Slag from a laser cutting table drops into three drawers that roll on the shop floor, and we need the drawer's trough, 600 a year, to which a front and an end sheet are added. Measured back from the front's outer face, two outlets above it, each 400 mm across the drawer, span 446 to 816 mm and 1314 to 1684 mm; the wheels' axles, on bosses 25 mm in diameter at its sides, lie at 450 and 1650 mm, 30 mm above the floor. It runs between guide cheeks 500 mm apart and under a roof 127 mm above the floor, must catch all that falls, and normally holds 67 kg of hot slag, at worst all 200 kg.

This trough has to catch everything from two outlets and roll out under a low roof. I bend it from one 3 mm DC01 blank, so it has no seam along its length.

It is 490 mm wide, which leaves 5 mm to each guide cheek. The rims turn in by 15 mm to stiffen the upper edges, and the 460 mm between them still exceeds the outlets by 30 mm a side. With its 1713 mm it reaches 31 mm past the rear outlet. It stands from 14 to 116 mm above the floor, 11 mm under the roof.

With 200 kg, 1145 N/m over the 1.2 m between axles give 206 N m. The section's 24 000 mm³ keep that at 9 MPa.

The flat bottom is the softer part, and it sets the sheet's thickness. Taken as hinged at the walls, a 2 mm bottom would sag 12 mm under 200 kg, if the slag lies evenly. That would leave 2 mm to the floor, less than a shop floor can rise between the axles, and heaps under the outlets would take more of it, so a full drawer could scrape and stick. At 3 mm the bottom sags 1.2 mm under 67 kg and less than 4 mm under 200 kg, and stays 10 mm off the floor. Were the 200 kg heaped, half right under each outlet, it would sag 10 mm and still clear the floor by 4 mm. The thicker sheet adds 9 kg.

It also gives the bends an outside radius of 6 mm. I ask the end sheet's designer to round its lower and upper corners to match. The wheels' bosses reach 2.5 mm down over the lower bend, where the wall falls back by about 0.5 mm; their weld fills that.

CAD program (FreeCAD, mm):

```python
"""Drawer tray."""

import FreeCAD as App
import Part
from FreeCAD import Vector

SHEET = 3  # thickness
FRONT_SHEET = 2  # the front's thickness; the tray begins behind it
TRAY_W, TRAY_L, TRAY_Z, TRAY_RIM = 490, 1715, (14, 116), 15


def rounded_bar(inset, radius):
    """A bar along X, inset from the tray's outside, with its long edges rounded."""
    bar = Part.makeBox(TRAY_L - FRONT_SHEET, TRAY_W - 2 * inset, high - low - 2 * inset,
                       Vector(-TRAY_L, inset - half, low + inset))
    return bar.makeFillet(radius, [e for e in bar.Edges if e.BoundBox.XLength > 1])


(low, high), half = TRAY_Z, TRAY_W / 2

# Bent sheet, with an inside radius of one thickness
tray = rounded_bar(0, 2 * SHEET).cut(rounded_bar(SHEET, SHEET))

# Open top between the rims
opening = Part.makeBox(TRAY_L - FRONT_SHEET, TRAY_W - 2 * TRAY_RIM, 3 * SHEET,
                       Vector(-TRAY_L, TRAY_RIM - half, high - 2 * SHEET))

result = tray.cut(opening)
Part.show(result)
```
